- Carries the fixed half of a fermenter's shaft seal in the headplate, and centres the bearing housing above it. Heights from the headplate's top face.
- Headplate: 14 mm thick, 34 mm bore, M4 threads on a 21 mm radius at 50°, 170° and 300°. The joint must be tight.
- Seal: a ceramic seat, 23 mm across, from -1 to +5.6, pushed in from below. Under it a 22 mm head turns.
- Shaft: 12 mm.
- Lower bearing: 22 mm outside, underside at +10; it may be touched only outside 19 mm.
- Bearing housing: a 31.94 mm spigot reaching down to +10.5, and a flange that rests at +20. Its M4 screws pass down into the headplate.
- Whatever leaks past the seal must show outside and stay out of the bearing.
- Neighbouring fittings leave 55 mm across.
- 0.5 bar, steam at 121 °C, culture. 200 a year.

Seal seat, bearing and headplate must share one axis, so I make a single turned piece of 316L. Spigot, O-ring groove and seat bore are cut in one chucking.

The spigot is 33.94 mm in the 34 mm bore. An O-ring 30 × 2 sits in a groove of 30.9 mm, which squeezes it by 22%. Below the seat the bore widens to 26 mm and leaves the turning head 2 mm all round.

Above the plate the body is 52 mm across and 20 mm high, inside the 55 mm. A 32 mm socket takes the bearing housing's spigot, and its floor at +10 carries the bearing. A 19 mm recess, 1 mm deep, keeps that floor off the inner ring.

Between seat and recess stays a 3.4 mm web with a 14 mm shaft hole. A 2.5 mm weep hole runs out through this web, below the bearing and between two screws. The three 4.5 mm screw holes have 2.75 mm of wall on either side.

CAD program (build123d, mm):

```python
"""Seal housing."""

from build123d import *

UP = (Align.CENTER, Align.CENTER, Align.MIN)
CUT = Mode.SUBTRACT
EDGE = 0.5
CLEAR = {3: 3.4, 4: 4.5, 5: 5.5, 6: 6.6}  # clearance holes for M3 to M6 screws
LID_T = 8
LID_BOSS_H = 6
LID_UNDER = -LID_T - LID_BOSS_H
HOUSING_D, REGISTER_D, HOUSING_PLAY, HOUSING_RING_Z, HOUSING_RING_D, HOUSING_RING_W = 34, 32, 0.06, -11, 30.9, 2.7
HOUSING_BOLT_R = 21
HOUSING_BOLT_AT = (50, 170, 300)
WEEP_AT, WEEP_Z, WEEP_D = 111, 7.3, 2.5  # what passes the seal shows here, and stays out of the bearings
LOWER_D, LOWER_H, LOWER_FLOOR, CHAMBER_D = 52, 20, 10, 26
SEAL_D = 23
SEAL_Z = -1
SEAL_H = 6.6
BEARING_LAND = 19
SHAFT_D = 12


def rod(d, z0, z1, mode=Mode.ADD):
    with Locations((0, 0, z0)):
        Cylinder(d / 2, z1 - z0, align=UP, mode=mode)


def bore(d, z0, z1):
    rod(d, z0, z1, CUT)


def bevel(piece, d, z, size=EDGE):
    """Chamfers the round edge of that diameter and height."""
    rims = piece.edges().filter_by(GeomType.CIRCLE)
    chamfer([e for e in rims if abs(2 * e.radius - d) < 0.01 and abs(e.arc_center.Z - z) < 0.01], size)


def radial(angle, z, r=0):
    """A place on a round piece's side, with z pointing outward and y up."""
    return Rot(0, 0, angle) * Plane((r, 0, z), (0, 1, 0), (1, 0, 0)).location


def around(r, angle, z=0):
    return Rot(0, 0, angle) * Pos(r, 0, z)


HOUSING_BOLTS = [around(HOUSING_BOLT_R, a) for a in HOUSING_BOLT_AT]

d = HOUSING_D - HOUSING_PLAY
with BuildPart() as housing:
    rod(LOWER_D, 0, LOWER_H)
    rod(HOUSING_RING_D, LID_UNDER, 0)
    rod(d, HOUSING_RING_Z + HOUSING_RING_W / 2, 0)
    rod(d, LID_UNDER, HOUSING_RING_Z - HOUSING_RING_W / 2)
    bevel(housing, LOWER_D, LOWER_H)
    bevel(housing, d, LID_UNDER)
    bore(REGISTER_D, LOWER_FLOOR, LOWER_H)
    bore(BEARING_LAND, LOWER_FLOOR - 1, LOWER_H)
    bore(SHAFT_D + 2, LID_UNDER, LOWER_H)
    bore(SEAL_D, LID_UNDER, SEAL_Z + SEAL_H)
    bore(CHAMBER_D, LID_UNDER, SEAL_Z)
    bevel(housing, SEAL_D, SEAL_Z)
    with Locations(*HOUSING_BOLTS):
        bore(CLEAR[4], 0, LOWER_H)
    with Locations(radial(WEEP_AT, WEEP_Z)):
        bore(WEEP_D, 0, LOWER_D)

result = housing.part
```
